- Outer half of a gearbox that is also the swinging arm of a robot vacuum's drive wheel.
- Datum: the wheel's axis, x toward the pivot, z = 0 at the outer face and rising toward the motor (mm).
- Gears inside: tip radius 18.2 at x 0, 14.8 at x 22.4, 11.4 at x 40.4; motor pinion at x 54.4. The last two wheels turn on 2 mm pins at 22.4 and 40.4.
- The output runs in a bush of 12 × 15 × 3, from z -1 to 2.
- A flat lid with the motor meets the case at z 12.5.
- Pivot: an 8.2 hole on the motor's axis, in a wall from z -1 to -3, half in the chassis and half in the hood that is screwed on once the arm is laid in; the pivot's second bearing is on the lid, at z 20.2. The arm swings 28 degrees; at the top the case's side, 21 from the wheel's axis, rests on a stop of the hood at x 0, from z 2.2 to 12.2.
- The wheel, 70 across, starts at z -0.8; it is hollow inside 56, with a hair ring round the output, 20 inside and 24 outside, from z -0.8, and a 13 hub from z -2.4.
- Up to 31 N acts on the wheel at z -9.8.
- Greased inside, grit and hair outside.
- 100,000 a year.

Gear centres, bush and pivot must stay in line under a load that hangs outside the case. That asks for a stiff material that can be moulded accurately, so it is PA6 with 30 % glass.

The case is a plain tray with a 2 mm floor and 1.8 walls. It tapers from radius 21 at the output to 15 at the pivot, about 1 clear of the largest gear. The bush sits in a collar that stands 2 out into the hollow wheel, which brings the bearing closer to the load.

The pivot is an 8 mm stub moulded in one with the case. It takes 31 × 30 / 22.2 = 42 N; at a lever of 1.2 that is about 1 MPa, so it can be cored out and doesn't sink. Small caps close the pin holes from outside and keep the grease in. Two screw bosses stand in the corners between the gears, and the third is outside the wall.

The part in CadQuery (millimetres):

```python
"""Arm case."""

import math
import cadquery as cq

WALL = 2
DRAFT = 0.6
TIGHT, PIN_TIGHT = 0.08, 0.02  # interference in plastic, of seats and of small pins; each is also ridged, keyed or shut in
PINION_TEETH = 12
STAGES = [(0.8, 44), (0.6, 48), (0.5, 44)]  # module and wheel teeth, from the output back to the motor
MESHES = [(module, teeth, PINION_TEETH) for module, teeth in STAGES]
CASE_H, CASE_WALL, CASE_R, CASE_END_R = 12.5, 1.8, 21, 15
JOURNAL_D, BUSH_D, BUSH_L = 12, 15, 3


def polar(r, angle, at=(0, 0)):
    return at[0] + r * math.cos(math.radians(angle)), at[1] + r * math.sin(math.radians(angle))


def train(output, *angles, meshes=MESHES):
    """Centres of the gears, from the output back to the motor."""
    centres = [output]
    for (module, driven, driver), angle in zip(meshes, angles):
        centres.append(polar(module * (driven + driver) / 2, angle, centres[-1]))
    return centres


ARM_TRAIN = train((0, 0), 0, 0, 0)
ARM_SCREWS = [(33, -14.6), (33, 14.6), (-23, 0)]
TRUNNION_D = 8


def hull(z, a, ra, b, rb):
    """Two circles and their common tangents."""
    way = math.degrees(math.atan2(b[1] - a[1], b[0] - a[0]))
    half = math.degrees(math.acos((ra - rb) / math.dist(a, b)))
    return (
        cq.Workplane("XY", origin=(0, 0, z))
        .moveTo(*polar(ra, way + half, a))
        .threePointArc(polar(ra, way + 180, a), polar(ra, way - half, a))
        .lineTo(*polar(rb, way - half, b))
        .threePointArc(polar(rb, way, b), polar(rb, way + half, b))
        .close()
    )


def rods(d, z0, z1, *places, draft=0):
    """Round pins from z0 to z1."""
    length = abs(z1 - z0)
    way = cq.Vector(0, 0, z1 - z0)
    if draft:
        end_r = d / 2 - length * math.tan(math.radians(draft))
        pin = cq.Solid.makeCone(d / 2, end_r, length, cq.Vector(0, 0, 0), way)
    else:
        pin = cq.Solid.makeCylinder(d / 2, length, cq.Vector(0, 0, 0), way)
    return (
        cq.Workplane("XY", origin=(0, 0, z0))
        .pushPoints(places)
        .eachpoint(lambda at: pin.moved(at), useLocalCoordinates=True)
    )


def lead_in(d, z0, z1, *places, lead=0.3):
    """Lead-in chamfers of holes with their mouth at z0."""
    return rods(d + 2 * lead, z0, z0 + math.copysign(lead + 0.1, z1 - z0), *places, draft=45)


GEAR_PIN_D = 2
PILOT_D = round(0.86 * 2.2, 1)  # for thread-forming screws; glass-filled nylon takes a larger share of the diameter


def arm_plan(z, under=0):
    return hull(z, ARM_TRAIN[0], CASE_R - under, ARM_TRAIN[3], CASE_END_R - under)


# gear tray
case = (
    arm_plan(CASE_H).extrude(-CASE_H, taper=DRAFT)
    .union(rods(5.2, CASE_H, 0, ARM_SCREWS[2], draft=DRAFT))
    .cut(arm_plan(CASE_H, CASE_WALL).extrude(WALL - CASE_H, taper=DRAFT))
    .union(rods(BUSH_D + 3.6, 0, -2, ARM_TRAIN[0], draft=DRAFT))
    .cut(rods(BUSH_D - TIGHT, WALL, WALL - BUSH_L, ARM_TRAIN[0]))
    .cut(lead_in(BUSH_D - TIGHT, WALL, WALL - BUSH_L, ARM_TRAIN[0]))
    .cut(rods(JOURNAL_D + 0.8, 0, -2, ARM_TRAIN[0]))
    .cut(rods(GEAR_PIN_D - PIN_TIGHT, WALL, 0, *ARM_TRAIN[1:3]))
    .cut(lead_in(GEAR_PIN_D - PIN_TIGHT, WALL, 0, *ARM_TRAIN[1:3]))
)

case = case.union(rods(4.4, 0, -0.6, *ARM_TRAIN[1:3]))  # closes the pins' holes

# screws
case = (
    case.union(rods(4.8, WALL, CASE_H, *ARM_SCREWS[:2], draft=DRAFT))
    .cut(rods(PILOT_D, CASE_H, WALL, *ARM_SCREWS, draft=DRAFT))
    .cut(lead_in(PILOT_D, CASE_H, WALL, *ARM_SCREWS))
)

# trunnion
case = (
    case.union(rods(TRUNNION_D + 4, 0, -0.8, ARM_TRAIN[3]))
    .union(rods(TRUNNION_D, -0.8, -3.8, ARM_TRAIN[3]))
    .cut(rods(4.4, -3.8, 0, ARM_TRAIN[3], draft=1))
)

result = case
```
